- Carries and drives one overhung rover wheel.
- Datum: inboard face of the inner bearing; distances run outward.
- Two 6005 bearings (25 mm bore, 12 wide) at 0 and 53, with a spacer 41 long between their inner rings; a ring nut, M25 x 1, clamps them from inboard.
- Lip seal for a 30 mm shaft, from 69 to 76.
- Gear cup: seats at -6.5; bore 11 mm, 2 thick; on a 19 mm circle, ten equal places hold eight M3 screws and two opposite 3 mm dowels.
- Wheel hub: back face at 87, bore 16 and 19 long, six M4 on a 35 mm circle; six M6 threads on an 88 mm circle take the wheel's bolts. It must come off even when sand has jammed it.
- Loads: 270 N up at the tyre's middle, at 100, and 270 N sideways at the ground, 146 below; the upward load doubles in a drop. Torque 26 N m.
- Eight a year.

Bending peaks at the outer bearing, whose centre is at 59: 270 x 0.041 + 270 x 0.146 = 50 N m. On 25 mm that is 33 MPa, or 40 in a drop. Strength is ample, so the bearings' bore sets the diameter.

I turn it in one piece, against the tailstock. Beyond the outer bearing it steps up to 30 mm, which gives that bearing its shoulder and the seal its track. A flange 46 mm across and 8 thick takes the hub's M4 threads, and a 15.96 mm pilot centres the hub and runs on 5 mm past it. An M6 thread in that end takes a puller screw. Two of the hub's M6 threads hold a bar across it, and a nut on the screw, turned outward against the bar, draws the hub off.

At the inner end a short 11 mm pilot centres the gear cup, over M3 threads and two reamed dowel holes. 42CrMo4 suits the small threads and pressed dowels; nickel keeps off rust.

The model, in FreeCAD:

```python
"""Axle. z runs outward from the steering axis; the brief's datum, the inner bearing's inboard face, is at z = 53."""

import math
import FreeCAD as App
import Part
from FreeCAD import Vector

WHEEL_OFFSET = 153  # steering axis to the tyre's middle
PITCH = {2.5: 0.45, 3: 0.5, 4: 0.7, 5: 0.8, 6: 1, 8: 1.25}
RUN_OUT = 2  # pitches of core hole under a blind thread
FIT = 0.04  # clearance of a pilot, taken off the shaft
CLOSE = 0.01  # of the pilot that centres the gear cup
LEAD = 0.5
UP, DOWN = Vector(0, 0, 1), Vector(0, 0, -1)


def circle_of(d, count, start=0):
    return [(d / 2 * math.cos(math.radians(start + 360 * k / count)), d / 2 * math.sin(math.radians(start + 360 * k / count))) for k in range(count)]


BALL_D = 25
BALL_B = 12
SHAFT_COLLAR = 30
SPLINE_TOP = -3
CUP_RING = circle_of(19, 10)
CUP_DOWELS, CUP_DOWEL_L, CUP_DOWEL_SEAT = CUP_RING[::5], 8, 2.98  # pressed into the shaft
CUP_HOLES = [spot for spot in CUP_RING if spot not in CUP_DOWELS]
CUP_L = 12.5
CUP_BOSS_T = 2
CUP_BORE = 11
CUP_FOOT = SPLINE_TOP - CUP_L
CUP_DOWEL_DEPTH = CUP_DOWEL_L - CUP_BOSS_T
WHEEL_MOTOR = (21, 46, 21)
CUP_THREAD = 7
WHEEL_SEAT = 10
GEAR_SINK = WHEEL_MOTOR[0]
GEAR_SEAT_Z = WHEEL_SEAT + GEAR_SINK
AXLE_FACE = GEAR_SEAT_Z - CUP_FOOT
BEARING_B = 106
AXLE_FLANGE_D, AXLE_FLANGE_T, AXLE_PILOT, AXLE_END, AXLE_HOLES = 46, 8, 16, 164, circle_of(35, 6, 30)
AXLE_PULLER = 10
RIM_T = 3
HUB_T = 10
HUB_BACK = WHEEL_OFFSET - RIM_T - HUB_T


def turned(points):
    """Revolves a half section of (radius, z) or (radius, z, chamfer) corners about z."""
    outline = []
    for k, p in enumerate(points):
        corner = Vector(p[0], 0, p[1])
        if len(p) == 2:
            outline.append(corner)
        else:
            for q in (points[k - 1], points[(k + 1) % len(points)]):
                outline.append(corner + (Vector(q[0], 0, q[1]) - corner).normalize() * p[2])
    section = Part.Face(Part.makePolygon(outline + [outline[0]]))
    return section.revolve(Vector(0, 0, 0), UP, 360)


def holes(body, z, way, spots, d, depth):
    """Drills from the face at z, up or down into the body."""
    return body.cut([Part.makeCylinder(d / 2, depth, Vector(x, y, z), way) for x, y in spots])


def tapped(body, z, way, spots, m, depth):
    """Blind threads over their core holes."""
    body = holes(body, z, way, spots, m, depth)
    return holes(body, z, way, spots, m - PITCH[m], depth + RUN_OUT * PITCH[m])


def reamed(body, z, way, spots, d, depth):
    """Blind dowel holes over their drilled ends."""
    body = holes(body, z, way, spots, d, depth + 0.5)
    return holes(body, z, way, spots, d - 0.2, depth + 1.5)


def cup_seat(body, z, way):
    """Threads and dowel holes under a flexspline."""
    body = tapped(body, z, way, CUP_HOLES, 3, CUP_THREAD)
    return reamed(body, z, way, CUP_DOWELS, CUP_DOWEL_SEAT, CUP_DOWEL_DEPTH)


AXLE_START = AXLE_FACE - CUP_BOSS_T
AXLE_OUTLINE = [((CUP_BORE - CLOSE) / 2, AXLE_START, LEAD), ((CUP_BORE - CLOSE) / 2, AXLE_FACE), (BALL_D / 2, AXLE_FACE, LEAD), (BALL_D / 2, BEARING_B + BALL_B), (SHAFT_COLLAR / 2, BEARING_B + BALL_B, LEAD),
                (SHAFT_COLLAR / 2, HUB_BACK - AXLE_FLANGE_T), (AXLE_FLANGE_D / 2, HUB_BACK - AXLE_FLANGE_T), (AXLE_FLANGE_D / 2, HUB_BACK, LEAD), ((AXLE_PILOT - FIT) / 2, HUB_BACK), ((AXLE_PILOT - FIT) / 2, AXLE_END, LEAD)]

part = turned([(0, AXLE_START), *AXLE_OUTLINE, (0, AXLE_END)])
part = cup_seat(part, AXLE_FACE, UP)
part = holes(part, HUB_BACK, DOWN, AXLE_HOLES, 4, AXLE_FLANGE_T)
part = tapped(part, AXLE_END, DOWN, [(0, 0)], 6, AXLE_PULLER)

result = part
Part.show(result)
```
